Where a drone's leg is bolted on, both decks of its body should share the load. Sixteen of these parts, four to a leg, stand between the decks and keep them apart under the bolts. 640 are needed a year.

- Gap between the decks: 64 mm.
- Lower deck: 2.66 mm aluminium with an 8 mm hole at each bolt. The leg's fitting is pulled flat against its underside.
- Upper deck: 5.5 mm hole at each bolt.
- An M5 bolt passes through everything from above, tightened to about 5 kN.
- The upper deck is lowered on last, so the parts have to stand upright and in place by themselves until then.

This is a spacer that has to find its own place. I turn it from 6061 bar with a small spigot at the lower end: 7.9 mm in the deck's 8 mm hole. It stands there while the upper deck comes down. The spigot is 2.3 mm long and the deck 2.66 mm thick, so it can't touch the leg's fitting and hold it off the deck.

The body is 11.1 mm in diameter and exactly 64 mm long between its faces. The 6.35 mm bore lets an M5 bolt drop through easily. The smallest bearing face is the shoulder round the 8 mm hole, 47 mm². At 5 kN it presses on the deck with about 107 MPa, well below the alloy's yield. Tumbling takes off the burrs; there is no other finish.

The model, in build123d:

```python
"""Leg post."""

from functools import cache
from build123d import *

ROOT_H = 64
LEG_POST_D, LEG_POST_BORE, LEG_POST_HOLE = 11.112, 6.35, 8  # they stand between the decks, so that both carry the leg
LEG_POST_OUT = [(-2.3, LEG_POST_HOLE - 0.7), (-2, LEG_POST_HOLE - 0.1), (0, LEG_POST_HOLE - 0.1), (0, LEG_POST_D), (ROOT_H, LEG_POST_D)]
LEG_POST_IN = [(LEG_POST_OUT[0][0], LEG_POST_BORE), (ROOT_H, LEG_POST_BORE)]


def turned(outside, inside=None, axis=Axis.Z):
    """A round piece from two lists of (place along the axis, diameter)."""
    inside = inside or [(outside[0][0], 0), (outside[-1][0], 0)]
    points = [(s, d / 2) for s, d in outside + inside[::-1]]
    with BuildPart(mode=Mode.PRIVATE) as p:
        with BuildSketch(Plane.XY if axis == Axis.X else Plane.ZX):
            Polygon(*points, align=None)
        revolve(axis=axis)
    return p.part


@cache
def make_leg_post():
    return turned(LEG_POST_OUT, LEG_POST_IN)


result = make_leg_post()
```
